Join a plastic wheel to a gearmotor shaft so that a pupil can take it off and put it back many times. Sizes in mm, from the gearmotor's mounting face, outwards.

The shaft is 4.98 thick and ends at 12.5. A flat, 4 across, runs from 3.5 to the tip. A boss 10 across, round the shaft, ends at 2.5. One screw head, 5.6 across and 8.2 off the shaft's axis, reaches 4.4. Nothing that turns may touch either.

The wheel has a through hole of 10 in a PP boss, 15.6 across and 29.5 long. The tyre's middle lies 15.5 beyond the boss's near face. The wheel bears 25 N there, and the joint passes 0.72 N m at a stall. The kit's hex key is 2 across flats. Yearly need: 4,000.

Plastic would not hold a flat at 0.72 N m, so the hub is metal: 6061-T6, turned from bar in two chuckings.

The shank is turned to 10.1 mm and then knurled for a press into the wheel. At 26 mm long it runs past the tyre's middle, so the load falls between its ends. A 15 mm collar bears on the wheel's boss.

The 5 mm bore is blind and 9 deep, and the shaft's tip stops on its floor. That places the wheel without measuring: the nose ends 1 mm off the gearmotor's boss and the collar 1.1 mm off the screw head. The nose is only 8 mm across, so it passes beside that head.

An M4 thread runs right through the collar, 6 mm from the nose's end, for a set screw turned by the 2 mm key. It lands on the flat. At a stall the edge of its flat tip, 2.5 mm across by ISO 4026, takes about 720/1.25 = 576 N, over 5 mm of thread in the aluminium.

The part in OpenSCAD (millimetres):

```openscad
// Hub. z = 0 is the shoulder that bears on the wheel's boss, 13.5 mm from the gearmotor's mounting face; +Z points back to the gearmotor.

$fn = 96;

CORE_BORE = 10;
COLLAR_D = 15;
COLLAR_L = 8;
NOSE_D = 8;
NOSE_L = 2;
HUB_EDGE = 0.3;
HUB_BORE = 5;  // H7, for the 5 mm motor shaft
HUB_MOUTH = 0.5;
HUB_BORE_DEPTH = 9;  // the shaft's tip stops on the floor, which keeps the nose 1 mm off the gear case's boss and the collar 1 mm off the screw heads
SHANK_D = CORE_BORE + 0.1;  // as turned; the knurl's ridges rise 0.1 a side above it
SHANK_L = 26;
SHANK_LEAD = 0.8;
SET_SCREW_D = 4;
SET_SCREW_Z = COLLAR_L / 2;

bore = HUB_BORE / 2;
shank = SHANK_D / 2;
collar = COLLAR_D / 2;
nose = NOSE_D / 2;
top = COLLAR_L + NOSE_L;
e = HUB_EDGE;

module hub() {
    difference() {
        rotate_extrude()
            polygon([
                [0, -SHANK_L],
                [shank - SHANK_LEAD / 2, -SHANK_L],
                [shank, SHANK_LEAD - SHANK_L],
                [shank, 0],
                [collar - e, 0],
                [collar, e],
                [collar, COLLAR_L - e],
                [collar - e, COLLAR_L],
                [nose, COLLAR_L],
                [nose, top - e],
                [nose - e, top],
                [bore + HUB_MOUTH, top],
                [bore, top - HUB_MOUTH],
                [bore, top - HUB_BORE_DEPTH],
                [0, top - HUB_BORE_DEPTH]
            ]);
        translate([0, 0, SET_SCREW_Z])
            rotate([0, 90, 0])
                cylinder(d = SET_SCREW_D, h = 2 * COLLAR_D, center = true);
    }
}

hub();
```
